A gloved finger or thumb must lock and free the cover of a sample rack with 5 to 20 N, by a slider that moves 5 mm up and down and stays where it is put. Down is locked.

It is dropped into a recess from above. Measure x outward from the recess's back wall and z from its floor, in mm. The mouth is 39.9 wide. Behind its lips the recess is 6.1 deep and 47.1 wide. From x 3.15 outward a bump on each side narrows this to 45.3 between z 5.2 and 8.2; nearer the back, each side has a window with its top edge at z 10.4.

A sprung hook, 11 wide, must be blocked from moving outward: its face is at x 2.25 at the floor and leans out 4° going down. It hangs on springs that reach into the recess, to x 1.15 at the floor, and swings out 1 when free. The floor is open for it out to x 4.0, and the slot it sits in, in the rack's deck, ends at x 3.9, z -1.4 to -2.6; both are 14 wide. Stay within x 7.9 and, when locked, z 22. Range -80 to +100 °C; 200,000 a year.

The slider has to spring, stop and wedge in one piece, so it is injection moulded in PC, which takes the bending and the cold.

- A blade runs 4.5 mm below the floor behind the hook. Its back has the same 4° slope, too shallow for the hook to push it up.
- Ears 2.7 mm wide run behind the lips. From each upper ear hangs an arm 1.4 mm thick and 12 mm long, whose nose bends 0.75 mm to pass the bump: 1.5 x 1.4 x 0.75 / 12² = 1.1% strain.
- The nose has a 35° ramp for going down and a 54° ramp that resists opening.
- A square tooth on each arm meets the window's top edge after 5 mm. It bends in once, at assembly.
- A pocket 3.5 mm deep lets a fingertip lift under the top bar; a shallow hollow on top takes the thumb.
- Bar and legs are cored from the back to 1.5 mm walls, 1.1 mm under the thumb hollow.

The part in CadQuery (millimetres):

```python
"""Latch: x outward from its own back, which stands 0.15 in front of the recess's back wall; z from its feet, on the recess's floor."""

from math import radians, tan
import cadquery as cq

DRAFT = 0.5
LATCH_D, LATCH_W, LATCH_H, FRAME = 7.1, 39.6, 19.4, 4.8
DISH_L, DISH_W, DISH = 32, 4.4, 0.4
POCKET_W, POCKET_H, POCKET_R, PLATE_X = LATCH_W - 2 * FRAME, LATCH_H - FRAME, 2, 3.6
PLATE_BACK = 2.2
LATCH_WALL = 1.5
SLIT = 1
LAND = 0.4
BLADE_L, BLADE_LEAD = 4.5, 0.35  # the pocket's plate runs on down, and wedges the cover's hook into the deck
WEDGE = tan(radians(4))  # self-locking, but the hook's pressure falls off as soon as it rises
EAR, EAR_D, EAR_H, EAR_Z = 2.7, 5.8, 2, 16.5  # guides behind the lips of the recess
ARM_GAP, ARM_Z = 1.3, EAR_H + SLIT  # detent arms
NOSE, NOSE_RAMP = 0.9, 1.3  # their noses cross a bump of the recess, going down on ramps of 35 degrees
HOLD_RAMP = 0.65  # steeper ramps, of 54 degrees, keep the latch locked
NOSE_Z = ARM_Z + NOSE_RAMP + LAND
TOOTH, TOOTH_D, TOOTH_Z = 2, 2.6, 5.4  # upper stop: a square tooth behind each nose, in a window of the recess
HOOK_W = 11


def lean(height):
    """How far a drafted wall moves over this height."""
    return height * tan(radians(DRAFT))


def drafted(outline, depth):
    """A solid drawn out along x from a wire, with draft and sharp inner corners."""
    end = outline.offset2D(-lean(depth), "intersection")[0].translate(cq.Vector(depth, 0, 0))
    return cq.Solid.makeLoft([outline, end], True)


def latch_coring():
    """Hollows in the back of the bar and legs, and room for the hook behind the plate."""
    inner = FRAME - LATCH_WALL
    bar = (
        cq.Workplane("YZ")
        .center(0, LATCH_H - FRAME / 2)
        .rect(LATCH_W - 2 * LATCH_WALL, inner - LATCH_WALL)
        .extrude(LATCH_D - LATCH_WALL, taper=DRAFT)
    )
    legs = (
        cq.Workplane("YZ")
        .pushPoints([(side * (LATCH_W - FRAME) / 2, (LATCH_H - inner) / 2) for side in (-1, 1)])
        .rect(inner - LATCH_WALL, LATCH_H - inner - 2 * LATCH_WALL)
        .extrude(LATCH_D - LATCH_WALL, taper=DRAFT)
    )
    room = cq.Workplane("YZ").rect(POCKET_W, 2 * (LATCH_H - LATCH_WALL)).extrude(PLATE_BACK, taper=DRAFT)
    return bar.union(legs).union(room)


def thumb_hollow():
    inset = DISH * tan(radians(75))
    return (
        cq.Workplane(cq.Plane((LATCH_D / 2, 0, LATCH_H), (1, 0, 0), (0, 0, -1)))
        .slot2D(DISH_L, DISH_W, 90)
        .workplane(offset=DISH)
        .slot2D(DISH_L - 2 * inset, DISH_W - 2 * inset, 90)
        .loft(ruled=True)
    )


flare, side = lean(LATCH_D - PLATE_X), LATCH_W / 2
leg, arm, ear = side - SLIT, side + ARM_GAP, side + EAR

latch = (
    cq.Workplane("YZ")
    .center(0, LATCH_H / 2)
    .rect(LATCH_W, LATCH_H)
    .extrude(LATCH_D, taper=DRAFT)
    .faces(">X")
    .edges()
    .fillet(0.3)
)

# two ears a side; a detent arm hangs from the upper one
upper = (
    cq.Workplane("YZ")
    .moveTo(leg, EAR_Z)
    .lineTo(arm - ARM_GAP / 2, EAR_Z)
    .tangentArcPoint((arm, EAR_Z - ARM_GAP / 2), relative=False)
    .lineTo(arm, ARM_Z)
    .lineTo(ear, ARM_Z)
    .lineTo(ear + NOSE, NOSE_Z - LAND)
    .lineTo(ear + NOSE, NOSE_Z)
    .lineTo(ear, NOSE_Z + HOLD_RAMP)
    .lineTo(ear, EAR_Z + EAR_H)
    .lineTo(leg, EAR_Z + EAR_H)
    .close()
)
lower = (
    cq.Workplane("YZ")
    .polyline([(leg, 0), (ear, 0), (ear, EAR_H), (leg, EAR_H)])
    .close()
    .extrude(EAR_D, taper=DRAFT)
)
# stop teeth
tooth = (
    cq.Workplane("YZ")
    .polyline([(ear - LAND, ARM_Z), (ear, ARM_Z), (ear + TOOTH, TOOTH_Z - LAND), (ear + TOOTH, TOOTH_Z), (ear - LAND, TOOTH_Z)])
    .close()
    .extrude(TOOTH_D, taper=DRAFT)
)
guides = cq.Workplane(obj=drafted(upper.val(), EAR_D)).union(tooth).union(lower)
latch = latch.union(guides).union(guides.mirror("XZ"))

# finger pocket
pocket = (
    cq.Workplane("ZY", origin=(LATCH_D, 0, 0))
    .placeSketch(cq.Sketch().rect(2 * (POCKET_H + flare), POCKET_W + 2 * flare).vertices().fillet(POCKET_R).reset())
    .extrude(LATCH_D - PLATE_X, taper=DRAFT)
)
latch = latch.cut(pocket).cut(latch_coring()).cut(thumb_hollow())

blade = (
    cq.Workplane("XZ")
    .polyline([(PLATE_BACK, LAND), (PLATE_BACK, 0), (PLATE_BACK + WEDGE * BLADE_L, -BLADE_L), (PLATE_X, -BLADE_L), (PLATE_X, LAND)])
    .close()
    .extrude(HOOK_W / 2, both=True)
    .faces("<Z")
    .edges("|Y")
    .chamfer(BLADE_LEAD)
)

result = latch.union(blade)
```
